- A black band is wanted at the front of each soft handle covering on a pair of pincers. It must be solid colour that cannot rub off.
- Positions are measured along the handle from the tool's pivot.
- **Steel handle:** 6 mm thick; 13.7 mm wide at 56 mm and 13.1 mm at 68 mm, narrowing to a rounded point at 164 mm. Its sides lean in by 7° from their widest line. Its edges are rounded, 1.8 mm on one broad face and 0.8 mm on the other. It is forged, so its size scatters by a few tenths.
- **Green covering:** starts at 62 mm, runs to the handle's end and is drawn 1.4 mm off the steel. It goes on afterwards and must hide the band's rear end.
- Black shows from 56 to 62 mm.
- **Load:** a wet hand drags on the visible part with up to 20 N along the handle.
- Oil, water, dung and frost.
- Two per tool: 100,000 a year.

A separate ring of black material keeps its colour however much it wears. It is a short TPE sleeve, injection moulded and glued to the dry steel.

It is 12 mm long. The front 6 mm shows, and the rear 6 mm runs under the green covering, so a small error in pushing that on opens no gap. It is drawn 0.7 mm off the steel, half of the covering's 1.4 mm, which leaves the covering 0.7 mm of wall over it.

The bore is 0.2 mm a side smaller than the handle at its widest line. The sleeve therefore stretches on, and its moulded wall is 0.9 mm. Because the handle's sides lean in, the stretch is only about 0.4 mm round the handle, or 1%. It hardly thins the wall, so on the tool the sleeve stands nearly 0.9 mm off the steel; the covering stretches over it and keeps its 0.7 mm of wall. The stretch takes up only a little of the forging's scatter: a handle 0.3 mm under size in width and thickness still touches the bore on its broad faces and at its widest line, but leaves gaps of up to about 0.2 mm along its leaning sides and rounded edges, which the glue must fill. Because the handle narrows towards its end, the sleeve has slack across its width until it nears its place. About 430 mm² of glue carries the 20 N drag at 0.05 MPa.

The model, in CadQuery:

```python
"""Inner grip."""

import cadquery as cq

arm_t = 6
edge_r = 1.8
joint_edge_r = 0.8
handle = [(-23.8, 5), (-8.2, 17), (-16.7, 159), (-25.2, 159)]  # its long sides run straight through the grip
inner_from = 56
inner_to = 68
layer = 0.7  # the black layer is drawn this far above the steel
stretch = 0.2  # a side, by which the sleeves are smaller than the handle
far = 400  # size of the cutting box


def is_long(edge):
    return edge.Length() > 100


def dip(wall):
    """The handle, grown by wall."""
    return (
        cq.Workplane("XY", origin=(0, 0, -wall))
        .polyline(handle)
        .close()
        .offset2D(wall, "intersection")
        .extrude(arm_t + 2 * wall)
        .faces(">Z")
        .edges()
        .filter(is_long)
        .fillet(edge_r + wall)
        .faces("<Z")
        .edges()
        .filter(is_long)
        .fillet(joint_edge_r + wall)
    )


section = (
    cq.Workplane("XY", origin=(0, inner_from, 0))
    .box(far, inner_to - inner_from, far, centered=(True, False, True))
)

result = dip(layer).intersect(section).cut(dip(-stretch))
```
